A rounded side hood and a flat, leaning tail leave a gap at the robot's right rear. A fixed skin must fill it and be welded to the tail cowl.

All points lie on the skins' inner faces and are (x rearward from the robot's middle, v outward from the tyre plane, z from the ground).
- At x = 762 it follows the hood's arc: radius 643 mm about v = -320, z = 725, from (280, 956) to (-28, 1,298) in v and z. The hood's sheet ends 6 mm ahead of it, at x = 756.
- At the tail it starts at (1,125, 240, 956), rises to (1,154, 139, 1,163), then rounds off to (1,158, 114, 1,187).
- Its top edge meets the cowl's slope in a straight line between those two ends.
- An upright deck lip runs below it from x = 762 to x = 1,005, with one M6 fixing at x = 880, z = 932.
- It must look continuous with the hood. No press tool; 30 a year.

I approximate the change from arc to straight tail with five flat facets, folded from one 2 mm sheet of aluminium 5052. That needs only a laser and a press brake.

Equal steps of 8.4° divide the hood's arc. Each chord then lies at most 643 x (1 - cos 4.2°) = 1.7 mm inside it, so the line reads as continuous across the gap.

At the tail the lowest facet takes up nearly the whole edge, 232 mm. The other four narrow to 9 mm each and make the rounded corner. If they ran to a point, their bends would cross and could not be folded.

A skirt turns down from the lowest facet to z = 915, over the deck's lip, with one 6.6 mm hole. It ends at x = 1,005 with the lip. The tail and top edges stay plain for the weld.

CAD program (FreeCAD, mm):

```python
"""Rear flank right."""

import math
import FreeCAD as App
import Part
from FreeCAD import Vector

SKIN = 2  # all covers
CLEAR = {3: 3.4, 5: 5.5, 6: 6.6, 8: 9, 10: 11, 12: 13, 14: 15, 16: 17}  # clearance holes, ISO 273
DECK_OUT = 280
HOOD_R = 643
HOOD_CENTRE = (-320, 725)
HOOD_X = (-722, 762)
KNEE = math.degrees(math.acos((DECK_OUT - HOOD_CENTRE[0]) / HOOD_R))
HOOD_CORNERS = (58, 63)  # degrees round the hood's centre
SKIRT_Z = 915
TAIL_FOOT, TAIL_LEAN, TAIL_CORNER_V, TAIL_RISE = (1118, 905), 8, 240, 232
SKIRT_SCREW_Z = 932
SKIRT_SCREW_XS, NOTCH_XS = (-950, -770, 880), (-1000, 1005)
Y, Z = Vector(0, 1, 0), Vector(0, 0, 1)


def sin(degrees):
    return math.sin(math.radians(degrees))


def cos(degrees):
    return math.cos(math.radians(degrees))


def left(x, v, z):
    return Vector(x, -v, z)


def normal_of(points):
    return sum((a.cross(b) for a, b in zip(points, points[1:] + points[:1])), Vector()).normalize()


def moved_in(points, amounts):
    """A flat polygon with each edge moved inward by its amount."""
    normal, out = normal_of(points), []
    ways = [(b - a).normalize() for a, b in zip(points, points[1:] + points[:1])]
    for k, p in enumerate(points):
        turn = ways[k - 1].cross(ways[k]).dot(normal)
        out.append(p + (ways[k] * amounts[k - 1] - ways[k - 1] * amounts[k]) * (1 / turn))
    return out


def polygon_face(points):
    return Part.Face(Part.makePolygon(points + points[:1]))


def slab(points, thickness):
    """A flat plate on a polygon in space; thickness is a vector."""
    return polygon_face(points).extrude(thickness)


def common_edge(parent, child):
    for i, (a, b) in enumerate(zip(parent, parent[1:] + parent[:1])):
        way = (b - a).normalize()
        for j, (c, d) in enumerate(zip(child, child[1:] + child[:1])):
            low, high = sorted(((c - a).dot(way), (d - a).dot(way)))
            if max((p - a).cross(way).Length for p in (c, d)) < 1e-4 and min(high, (b - a).Length) - max(low, 0) > 1:
                return i, j, (d - c).dot(way) > 0
    return None


def folded(t, metal, *facets):
    """Sheet of thickness t on flat facets, each bent from an earlier one along their common edge. metal: the side of the first facet on which it lies."""
    radius, facets = t, [[Vector(p) for p in facet] for facet in facets]
    if normal_of(facets[0]).dot(metal) < 0:
        facets[0].reverse()
    setbacks, folds = [[0] * len(facet) for facet in facets], []
    for k, child in enumerate(facets[1:], 1):
        p = next(p for p in range(k) if common_edge(facets[p], child))
        if common_edge(facets[p], child)[2]:
            child.reverse()
        i, j, _ = common_edge(facets[p], child)
        way = (facets[p][(i + 1) % len(facets[p])] - facets[p][i]).normalize()
        first, second = normal_of(facets[p]), normal_of(child)
        turn = math.atan2(first.cross(second).dot(way), first.dot(second))
        arm = radius if turn > 0 else -radius - t
        setbacks[p][i] = setbacks[k][j] = arm * math.tan(turn / 2)
        folds.append((p, i, k, j, way, first, turn, arm))
    flats, solids = [moved_in(facet, back) for facet, back in zip(facets, setbacks)], []
    for p, i, k, j, way, normal, turn, arm in folds:
        ends = []
        for pick, corners in ((max, ((p, i), (k, j + 1))), (min, ((p, i + 1), (k, j)))):
            corners = [(f, n % len(flats[f])) for f, n in corners]
            station = pick(flats[f][n].dot(way) for f, n in corners)
            for f, n in corners:
                step = station - flats[f][n].dot(way)
                if abs(step) < t and not (setbacks[f][n] and setbacks[f][n - 1]):
                    flats[f][n] = flats[f][n] + way * step
            ends.append(flats[p][i] + way * (station - flats[p][i].dot(way)))
        root = polygon_face([*ends, ends[1] + normal * t, ends[0] + normal * t])
        solids.append(root.revolve(ends[0] - normal * arm, way * math.copysign(1, turn), abs(math.degrees(turn))))
    solids += [slab(flat, normal_of(facet) * t) for flat, facet in zip(flats, facets)]
    return solids[0].multiFuse(solids[1:], 1e-4).removeSplitter()


def flange(a, b, reach):
    """A facet on the edge from a to b."""
    return [a, b, b + reach, a + reach]


def on_line(a, b, x):
    return x, a[1] + (b[1] - a[1]) * (x - a[0]) / (b[0] - a[0])


def on_hood(angle, r=HOOD_R):
    """v and z on the hood's curve."""
    return HOOD_CENTRE[0] + r * cos(angle), HOOD_CENTRE[1] + r * sin(angle)


def tail_x(z):
    return TAIL_FOOT[0] + (z - TAIL_FOOT[1]) * sin(TAIL_LEAN) / cos(TAIL_LEAN)


KNEE_Z = on_hood(KNEE)[1]
TAIL_OUT = Vector(cos(TAIL_LEAN), 0, -sin(TAIL_LEAN))
FAN_NIB = 9  # the narrow end of each facet, but for the lowest one here, which is TAIL_RISE wide at the tail


def next_corner(a, b, new, corner, boundary, length=FAN_NIB):
    """The fourth corner of a flat facet on the bend a-b: it lies on the plane with the normal boundary, so far from corner."""
    normal = (b - a).cross(new - a)
    way = normal.cross(boundary).normalize()
    return corner + way * math.copysign(length, way.dot(normal.cross(b - a)))


def rear_flank_bends():
    """Bend lines of the rear cowl's flank, from the hood's edge to the tail."""
    bends = [(left(HOOD_X[1], DECK_OUT, KNEE_Z), left(tail_x(KNEE_Z), TAIL_CORNER_V, KNEE_Z))]
    for k in range(1, 6):
        new = left(HOOD_X[1], *on_hood(KNEE + (HOOD_CORNERS[1] - KNEE) * k / 5))
        bends.append((new, next_corner(*bends[-1], new, bends[-1][1], TAIL_OUT, TAIL_RISE if k == 1 else FAN_NIB)))
    return bends


REAR_BENDS = rear_flank_bends()
SKIRT = ((HOOD_X[1], DECK_OUT), (tail_x(KNEE_Z), TAIL_CORNER_V))  # x, v


def skirt_point(x, z):
    return left(*on_line(*SKIRT, x), z)


def fan(bends):
    return [[a, b, d, c] for (a, b), (c, d) in zip(bends, bends[1:])]


def skirt_drill(x, d, reach=6):
    way = (skirt_point(x + 1, 0) - skirt_point(x, 0)).normalize()
    out = way.cross(Z)
    return Part.makeCylinder(d / 2, 2 * reach, skirt_point(x, SKIRT_SCREW_Z) - out * reach, out)


def make_rear_flank_left():
    skirt = flange(REAR_BENDS[0][0], skirt_point(NOTCH_XS[1], KNEE_Z), Z * (SKIRT_Z - KNEE_Z))
    flank = folded(SKIN, Y * -1, *fan(REAR_BENDS), skirt)
    return flank.cut(skirt_drill(SKIRT_SCREW_XS[2], CLEAR[6]))


part = make_rear_flank_left()

result = part.mirror(Vector(0, 0, 0), Y)
Part.show(result)
```
